Inside a carriage wheel, two 6207 ball bearings share one pin. An M12 screw at the pin's end clamps their inner rings against a shoulder with about 40 kN. Something has to carry that pull from one inner ring to the other, or it goes through the balls.

The pin is 35 mm in diameter, and the inner rings' bores have 1.1 mm corners. The bearings' outer rings rest on shoulders in the wheel that are 16 mm apart, and the inner rings must end up just as far apart. The inner rings' faces reach out to about 46.8 mm; beyond that are the seals. The wheel's bore between the bearings is 64 mm, and it turns while this part stands still. The space is closed and dry. We need 40 a year.

A turned sleeve, 16 mm long, does it. Its length is held to 16.00 to 16.05 mm, and the wheel's designer is asked to hold the distance between the shoulders to 15.95 to 16.00 mm. At the general ±0.2 mm on both, the sleeve could come out 0.4 mm too short. The bearings' play takes up only 0.1 to 0.2 mm of that; then the screw's 40 kN would go through balls that bear 15 kN at rest. With both limits the sleeve is never the shorter, and the pull stays in the inner rings. It is at most 0.10 mm the longer, which the play takes up.

The outside is 45 mm: as wide as the inner rings allow with almost 1 mm left before the seals, and well clear of the turning wheel. The bore is 35.2 mm, which slips over the pin without guiding anything.

Less the rings' corners inside and its own 0.5 mm chamfer outside, each end bears from 37.2 to 44 mm, or on 434 mm². The screw's 40 kN press it with 92 MPa. C45 takes that without settling, so the clamping lasts.

The model, in CadQuery:

```python
"""Wheel spacer."""

import cadquery as cq

BEARING_BORE, BEARING_WIDTH = 35, 17  # ball bearing 6207-2RS
WHEEL_IN, WHEEL_OUT = 535, 585
PIN_D = BEARING_BORE
LEAD = 0.5

# carries the wheel screw's pull past the balls; length 16.00 to 16.05, for 15.95 to 16.00 between the wheel's shoulders
START, END = WHEEL_IN + BEARING_WIDTH, WHEEL_OUT - BEARING_WIDTH

result = (
    cq.Workplane("XY")
    .workplane(offset=START)
    .circle(45 / 2)
    .circle((PIN_D + 0.2) / 2)
    .extrude(END - START)
    .edges("%CIRCLE")
    .chamfer(LEAD)
)
```
